We need the plate that holds the thrust end of a worm in a crawler's lift drive, 80 a year. It works dry, in nitrogen.

Datum is the worm's axis, at the bearing's front face. The bearing is a double-row 3200, 10 × 30 × 14, and sees 1.2 kN along the axis both ways. A keeper plate on its front has M4 clearance holes on a 28 wide by 25 high pattern.

The bay is 100 wide with its roof 17.5 above the axis. M5 threads in the roof, 13.5 deep, lie 32.5 either side and 8 mm behind the datum face; screws can only be reached from below. Two M5 tie rods from the motor's bulkhead meet the back, 23 either side and 13.5 below the axis. The worm wheel leaves 17 mm for the plate's thickness at its top. A stop lever can hit the back face with 1.5 kN, 14 mm above the axis.

Bearing width plus a shoulder gives the thickness: 14 + 2 = 16 mm, inside the 17 available. The shoulder steps from 30 to 24 mm, so 1.2 kN presses on it with about 5 MPa. Thrust the other way goes into the keeper, on four M4 threads 10.5 mm deep.

The plate is milled from 6061 and anodised. It is 38 mm high, and 0.03 mm a side narrower than the bay, which guides it in from below. Its top edge bears on the roof.

Because the screws are reached only from below, two 5.5 mm holes run right through the plate from edge to edge, at mid-thickness. M5 × 50 screws then have 12 mm in the roof. Two more 5.5 mm holes, front to back, take the tie rods' screws. The rods join this plate to the motor's bulkhead, so the worm's thrust and a blow from the lever don't bend one plate alone.

The part in FreeCAD (millimetres):

```python
"""Worm bulkhead. Its double-row bearing takes the worm's thrust both ways: 1.2 kN as the clutch slips.
x runs across the bay, y up and z forward from the plate's back face; the brief's datum, on the worm's axis at the front face, is at (0, 12.5, 16)."""

import FreeCAD as App
import Part
from FreeCAD import Vector

SIDES = (-1, 1)  # right, left
PITCH = {2: 0.4, 2.5: 0.45, 3: 0.5, 4: 0.7, 5: 0.8, 6: 1, 8: 1.25, 10: 1.5, 12: 1.75}
CLEAR = {2: 2.4, 2.5: 2.9, 3: 3.4, 4: 4.5, 5: 5.5, 6: 6.6}
BEARINGS = {3200: (10, 30, 14), 6000: (10, 26, 8), 6003: (17, 35, 10), 6004: (20, 42, 12), 6802: (15, 24, 5), 6804: (20, 32, 7), 6902: (15, 28, 7)}
LEAD = 0.5  # lead-in chamfer
SMALL_BED = 0.01
SLIP = 0.03  # play of a spigot, taken off the shaft
BAY = (50, -106, 205)  # half width, front, rear of the drive bay
ROOF_Z = 30
MODULE = 1.5
WORM_WALL_T = 16
LIFT_LOW_EDGE = -8
BULKHEAD_SCREW_X = 32.5
TIE = (23, -1)
ARM_PIVOT = (-42, 47)
WHEEL_TEETH = 34
WORM_PD = 18
WORM_Z = ARM_PIVOT[1] - (WORM_PD + MODULE * WHEEL_TEETH) / 2
WORM_KEEPER_PITCH = (28, 25)


def hole(at, *steps, along=Vector(0, 0, -1)):
    """The solid to cut for a hole of (diameter, depth) steps, sunk from a point."""
    pieces = []
    for (d1, z1), (d2, z2) in zip(steps, steps[1:]):
        if z1 == z2:
            continue
        start = at + along * z1
        if d1 == d2:
            pieces.append(Part.makeCylinder(d1 / 2, z2 - z1, start, along))
        else:
            pieces.append(Part.makeCone(d1 / 2, d2 / 2, z2 - z1, start, along))
    return pieces[0].multiFuse(pieces[1:]) if len(pieces) > 1 else pieces[0]


def plain(at, d, depth, along=Vector(0, 0, -1)):
    return hole(at, (d, 0), (d, depth), along=along)


def seat(at, d, depth, *deeper):
    """A reamed or bored seat with its lead-in."""
    return hole(at, (d + 2 * LEAD, 0), (d, LEAD), (d, depth), *deeper)


def blind_thread(d, depth):
    core = round(d - PITCH[d], 1 if d > 2.5 else 2)
    return (d, depth), (core, depth), (core, depth + 2.5 * PITCH[d])


def tapped(at, d, depth):
    return hole(at, (d, 0), *blind_thread(d, depth))


def bulkhead_blank(low, thickness):
    """A plate across the drive bay, with y up."""
    half = BAY[0] - SLIP
    blank = Part.makeBox(2 * half, ROOF_Z - low, thickness, Vector(-half, low, 0))
    corners = [e for e in blank.Edges if e.BoundBox.ZLength > thickness / 2]
    return blank.makeChamfer(1, corners)


def lift_blank(thickness):
    """Drilled from edge to edge for the screws into the roof."""
    screws = [plain(Vector(s * BULKHEAD_SCREW_X, ROOF_Z, thickness / 2), CLEAR[5], ROOF_Z - LIFT_LOW_EDGE, along=Vector(0, -1, 0)) for s in SIDES]
    return bulkhead_blank(LIFT_LOW_EDGE, thickness).cut(screws)


TIES = [(s * TIE[0], TIE[1]) for s in SIDES]

_, bearing_d, bearing_w = BEARINGS[3200]
plate = lift_blank(WORM_WALL_T)

holes = [seat(Vector(0, WORM_Z, WORM_WALL_T), bearing_d - SMALL_BED, bearing_w, (24, bearing_w), (24, WORM_WALL_T))]
for sx in SIDES:
    for sy in SIDES:
        x = sx * WORM_KEEPER_PITCH[0] / 2
        y = WORM_Z + sy * WORM_KEEPER_PITCH[1] / 2
        holes.append(tapped(Vector(x, y, WORM_WALL_T), 4, 10.5))
for x, y in TIES:
    holes.append(plain(Vector(x, y, WORM_WALL_T), CLEAR[5], WORM_WALL_T))

result = plate.cut(holes)
Part.show(result)
```
